Copper contact fingers lose their grip when they run warm, so each finger of our busway contacts gets a backing spring. Six to a unit, 3000 a year.

Measure x from the mid-plane of the contact and z down from the underside of the copper strap that carries it.
- The finger's foot, 3 mm thick, lies under the strap. The spring's foot goes below it, on the same two 6 mm rivets, at x 23 and 24 mm apart.
- The finger hangs down, 50 mm wide. Its back is at x 5.9 at z 61.5, where the spring must press. From z 64 it flares outward by 20°.
- Force on the finger: at least 90 N before a busbar enters. The bar then pushes the finger out by up to 1.4 mm, as it may stand 1 mm off centre.
- From z 13.5 down, a shroud leaves 14 mm from the mid-plane and 55 mm of width.

It must hold its force for years beside hot copper, indoors.

The spring must already press hard with the contact empty, and must not relax with heat. I use hard 301 stainless strip, 1.2 mm thick and 44 mm wide, laser cut and formed. It needs no plating.

It is an L: a riveted foot and a leaf that reaches 58 mm down to the finger. Leaf and foot bend together at about 13 N/mm. The root is formed 7° more open than it sits, so fitting it pushes the tip back 58 x sin 7° = 7 mm, which gives 90 N. Because most of the deflection is preload, the bar's 1.4 mm adds only about 18 N.

The highest stress is across the rivet holes, where 31.6 mm of width is left: 108 N x 58 mm / 7.6 mm³ = 820 MPa. That calls for hard strip. The root bend has a 4.8 mm inside radius, four times the thickness.

Below the contact line the tip turns outward, so a rounded bend bears on the copper and the end stays clear of the finger's flare.

CAD program (build123d, mm):

```python
"""Stab spring. Backs a finger just above its flare, and gives 90 of the 115 N with which it presses on the bar.

Drawn as it sits against the finger: form the root 7 degrees more open than this, or it has no preload.
x is measured from the contact's mid-plane. z is 0 at the strap's underside and points up, so depths are negative."""

from build123d import *

BAR_W = 50
STAB_T = 3
STAB_GAP = 5.6
STAB_SPRING_T = 1.2
STAB_TOUCH = 64
STAB_RIVETS = [(i * 23, k * 12) for i in (-1, 1) for k in (-1, 1)]
DOWN = (Align.CENTER, Align.CENTER, Align.MAX)
CUT = Mode.SUBTRACT


def bent(points, t, r, width):
    """A strip, bent along a centre line in the XZ plane."""
    with BuildSketch(Plane.XZ) as section:
        with BuildLine():
            FilletPolyline(*points, radius=r + t / 2)
        trace(line_width=t)
    extrude(section.sketch, width / 2, dir=(0, 1, 0), both=True)


def drill(d, points, top, depth):
    with Locations(*[(x, y, top) for x, y in points]):
        Cylinder(d / 2, depth, align=DOWN, mode=CUT)


back, z = (STAB_GAP + STAB_SPRING_T) / 2 + STAB_T, -STAB_T - STAB_SPRING_T / 2
with BuildPart() as spring:
    bent([(35, z), (back + 4.5, z), (back, 2.5 - STAB_TOUCH), (back + 4, -6 - STAB_TOUCH)], STAB_SPRING_T, 4 * STAB_SPRING_T, BAR_W - 6)
    drill(6.2, STAB_RIVETS[2:], 0, 2 * STAB_T)

result = spring.part
```
